A carrier's identification data needs a place on the outside of the deck's tail, and the same piece has to close a 90 mm round service hole there. Four threaded M4 holes surround the service hole, on a 104 mm square about its centre, and an aerial leaves free room up to 77 mm from the centre on one side. It faces rain and mud, is taken off only when a cylinder pin is changed, and is needed 100 times a year.

The plate carries no load, so 2 mm mild steel sheet is stiff enough across a 90 mm hole. It is laser-cut and painted against the weather.

The screw pattern sets the size. With 8 mm from each screw's centre to the edge, the plate is 120 mm square. It then overlaps the service hole by 15 mm at the narrowest place and reaches 60 mm from the centre, which leaves 17 mm to the aerial.

The four holes are 4.5 mm, so that M4 screws find their threads in a painted wall. The corners are rounded by 2 mm. Everything else stays flat and free for the data.

CAD program (FreeCAD, mm):

```python
"""Type plate."""

import FreeCAD as App
import Part
from FreeCAD import Vector

TYPE_PLATE_T = 2
TYPE_PLATE_PITCH = 104


def corners(dx, dy, x=0, y=0):
    """A screw pattern: four places, or two if one pitch is 0."""
    return sorted({(x + i * dx / 2, y + j * dy / 2) for i in (1, -1) for j in (1, -1)})


def holes(d, t, places):
    return [Part.makeCylinder(d / 2, t + 2, Vector(x, y, -t / 2 - 1)) for x, y in places]


def plate(width, height, r, t):
    """A plate with rounded corners, half its thickness to each side."""
    box = Part.makeBox(width, height, t, Vector(-width / 2, -height / 2, -t / 2))
    upright = [
        e for e in box.Edges
        if abs(e.Vertexes[0].Z - e.Vertexes[1].Z) > t / 2
    ]
    return box.makeFillet(r, upright)


def make_type_plate():
    size = TYPE_PLATE_PITCH + 16
    part = plate(size, size, 2, TYPE_PLATE_T)
    return part.cut(holes(4.5, TYPE_PLATE_T, corners(TYPE_PLATE_PITCH, TYPE_PLATE_PITCH)))


result = make_type_plate()
Part.show(result)
```
